A robot's bend axis is driven through the forearm by the middle one of three nested shafts, which passes up to 108 N m at 2,200 rpm; 300 a year. From its front end, which stops against a shoulder, a bevel gear's hub grips it over 51 mm (bore 37.96 mm), a steady bearing's bush from 233 to 251 mm (same bore), and a spur gear's hub from 1,444 to 1,469 mm (bore 37.98 mm), where a spring begins, with 6 mm keyways in both gears. Inside it, two needle bearings of 26 mm outside diameter and 16 mm length sit at 480 and 972 mm and carry a 20 mm shaft, and from 284 to 1,439 mm it runs within another shaft's 44 mm bore.

The needle bearings fix the inside at 26 mm and the hubs fix the outside at 38. That is a precision tube with a 6 mm wall, in 42CrMo4. It must be honed inside as well as ground outside, because the bearings are pressed straight into its bore. I saw it to 1,468 mm and mill two keyseats.

The front key is 36 mm long. The rear hub is short, so its key is 20 mm. Both sink 3.5 mm and leave 2.5 mm of wall. If the rear fit took nothing, peak torque would load that seat's side with 5.7 kN / (14 × 3.5 mm²) = 116 MPa, which this steel bears.

Whirling is the real risk. Held only near its ends, 1.42 m apart, tube and inner shaft together would whirl at about 2,400 rpm, too close to 2,200. The steady bearing shortens the span to 1.21 m and lifts that to 3,200 or more.

The part in build123d (millimetres):

```python
"""Bend shaft, along Z. Its front end, from which the brief measures, is at z = 1224, and its rear end at z = -244."""

from typing import NamedTuple
from build123d import *

FOREARM = 1285
KEY = 6
KEY_SUNK = 3.5
SHORT_KEY = 20
LONG_KEY = 36
X = Vector(1, 0, 0)
Z = Vector(0, 0, 1)


class Keyseat(NamedTuple):
    """A closed seat for a parallel key, on the +X side of a shaft that lies along Z."""
    shaft: float
    middle: float
    length: float

    @property
    def floor(self):
        return Plane((self.shaft / 2 - KEY_SUNK, 0, self.middle), Z, X)

    def cut(self):
        with BuildSketch(self.floor) as slot:
            SlotOverall(self.length, KEY)
        extrude(slot.sketch, KEY, mode=Mode.SUBTRACT)


class Round(NamedTuple):
    """A turned piece: its outside, its bore, and what is cut into it afterwards."""
    outside: tuple
    inside: tuple = ()
    cuts: tuple = ()


BEND_D = 38
BEND_SHAFT = Round((-244, (BEND_D, FOREARM - 61)), (-244, (26, FOREARM - 61)), (Keyseat(BEND_D, -231, SHORT_KEY), Keyseat(BEND_D, FOREARM - 87, LONG_KEY)))
piece = BEND_SHAFT

with BuildPart() as part:
    with BuildSketch(Plane.XY.offset(piece.outside[0])):
        Circle(piece.outside[1][0] / 2)
        if piece.inside:
            Circle(piece.inside[1][0] / 2, mode=Mode.SUBTRACT)
    extrude(amount=piece.outside[1][1] - piece.outside[0])
    for feature in piece.cuts:
        feature.cut()

result = part.part
```
